Three of these carry the middle wheels of a 600 g tracked model, one wheel at each end. All positions are from the vehicle's centre plane and alike on both sides.

- The hull's walls have 5.2 mm holes between 18.2 and 22 mm.
- Loose sleeves with 5.3 mm bores fill 22 to 43 mm.
- Wheels with 5.3 mm bores sit from 43.2 to 59 mm and turn freely. Their outer face is flat and 31 mm across.
- Wheels must stay on in use, yet come off with hand tools.
- Worst load: 18 N on one wheel, at 53 mm.
- The track's outer edge is at 87 mm; stay inside it.
- Low mass matters. Snow and meltwater will reach the part.
- 60 a year.

The knock bends the axle where it leaves the hull: 18 N x (53 - 22) mm = 558 N mm. A 5 mm round has a section modulus of 12.3 mm³, so the stress is 45 MPa. Aluminium 6061-T6 yields at about 275 MPa, doesn't rust, and makes a 6.5 g axle where steel would weigh about 19 g.

Drawn 5 mm bar already fits the holes, so the lathe only faces, chamfers and grooves the ends. Each groove is 4 mm across and 0.75 mm wide for a DIN 6799 clip, which pushes on from the side and comes off with a screwdriver.

The grooves start at 59.2 mm, which leaves each wheel 0.4 mm of end play between sleeve and clip. They lie outside the wheels, so the bending load doesn't pass through them. With 1.25 mm of bar beyond each groove, the axle is 122.4 mm long.

The part in CadQuery (millimetres):

```python
"""Road axle."""

import cadquery as cq

LEAD = 0.4
GUIDE_Y = 45
GUIDE_D = 3.2
GUIDE_PLAY = 0.4
WHEEL_W = 12
WHEEL_Y = GUIDE_Y + GUIDE_D / 2 + GUIDE_PLAY
AXLE_D, AXLE_END, END_PLAY = 5, 1.25, 0.2
CLIP_GROOVE_D = 4
CLIP_GROOVE_W = 0.75
ROAD_CLIP_Y = WHEEL_Y + WHEEL_W + END_PLAY


def turned(corners):
    """A profile of (radius, z), revolved about z."""
    return cq.Workplane("XZ").polyline(corners).close().revolve(360, (0, 0, 0), (0, 1, 0))


def axle_end(diameter, clip_y):
    """The outline from the clip's groove to the tip."""
    r, groove, tip = diameter / 2, CLIP_GROOVE_D / 2, clip_y + CLIP_GROOVE_W + AXLE_END
    return [(r, clip_y), (groove, clip_y), (groove, clip_y + CLIP_GROOVE_W), (r, clip_y + CLIP_GROOVE_W), (r, tip - LEAD), (r - LEAD, tip), (0, tip)]


upper = axle_end(AXLE_D, ROAD_CLIP_Y)
lower = [(r, -z) for r, z in reversed(upper)]
axle = turned(lower + upper)

result = axle
```
